People pull a kettle's lid off by this part, with up to 23 N, and press it back on with up to 26 N, while the lid under it is at 100 °C. From the lid's flat top, which is 24 mm across with a hole of 6.6 mm, the kettle's handle passes 61 mm above and at least 30 mm of that must stay free for a hand. A closed M4 insert, 6 mm across and 20 mm long, takes the screw from below and has to stand 3.25 mm down through the lid, so that the screw tightens on metal. The yearly number is 30,000.

Bare fingers and a lid at boiling heat call for an insulator that doesn't soften, so the knob is phenolic, pressed round the brass insert and then painted.

It is a flattened ball 35 mm across and 25 mm high, which leaves 36 mm below the handle. The fingers go under its widest line, 11 mm up, and the mould parts on the same line.

A ring-shaped recess, 17 mm deep, is cored from below. It avoids a thick lump that would cure slowly, and it leaves only a thin foot ring and the central boss as paths for heat. The boss is 12.5 mm across, so there is about 3 mm of phenolic round the insert.

The insert sits 16.75 mm deep and stands out by 3.25 mm. The moulding flows into a groove round it, which keeps it from pulling out. The foot is 21 mm across and lies wholly on the lid's flat.

CAD program (CadQuery, mm):

```python
"""Knob."""

import math

import cadquery as cq

LID_WALL = 0.6
KNOB_H, KNOB_WAIST, KNOB_CROWN_R, KNOB_FLANK_R = 25, 11, 20.5, 12
BOSS_D, RECESS_D, RECESS_H, RECESS_R = 12.5, 18.5, 17, 1
INSERT_D, INSERT_L, GROOVE_Z, GROOVE_R, GROOVE_H = 6, 20, 15, 1.5, 0.4
SOFT_FITTED = 2.65
INSERT_PROUD = LID_WALL + SOFT_FITTED
DRAFT = 1


def make_insert():
    """The insert's outside, with a groove that keys it in the knob."""
    groove = (
        cq.Workplane("XZ")
        .moveTo(INSERT_D / 2 - GROOVE_H + GROOVE_R, GROOVE_Z)
        .circle(GROOVE_R)
        .revolve(360, (0, 0, 0), (0, 1, 0))
    )
    return cq.Workplane("XY").circle(INSERT_D / 2).extrude(INSERT_L).cut(groove)  # without its knurl


# The crown and the underside are arcs centred on the axis, this far below and above the waist
crown_offset = KNOB_CROWN_R - (KNOB_H - KNOB_WAIST)
flank_x = math.sqrt((KNOB_CROWN_R - KNOB_FLANK_R) ** 2 - crown_offset**2)
ratio = KNOB_CROWN_R / (KNOB_CROWN_R - KNOB_FLANK_R)
tangent_x = flank_x * ratio
tangent_dz = crown_offset * (ratio - 1)
foot_x = math.sqrt(KNOB_CROWN_R**2 - (KNOB_WAIST + crown_offset) ** 2)

knob = (
    cq.Workplane("XZ")
    .moveTo(0, 0)
    .lineTo(0, KNOB_H)
    .radiusArc((tangent_x, KNOB_WAIST + tangent_dz), KNOB_CROWN_R)
    .radiusArc((tangent_x, KNOB_WAIST - tangent_dz), KNOB_FLANK_R)
    .radiusArc((foot_x, 0), KNOB_CROWN_R)
    .close()
    .revolve(360, (0, 0, 0), (0, 1, 0))
)

# Recess around the boss, drafted on both walls
draft_x = RECESS_H * math.tan(math.radians(DRAFT))
recess = (
    cq.Workplane("XZ")
    .polyline(
        [
            (BOSS_D / 2, 0),
            (RECESS_D / 2, 0),
            (RECESS_D / 2 - draft_x, RECESS_H),
            (BOSS_D / 2 + draft_x, RECESS_H),
        ]
    )
    .close()
    .revolve(360, (0, 0, 0), (0, 1, 0))
    .faces(">Z")
    .edges()
    .fillet(RECESS_R)
)

result = knob.cut(recess).cut(make_insert().translate((0, 0, -INSERT_PROUD)))
```
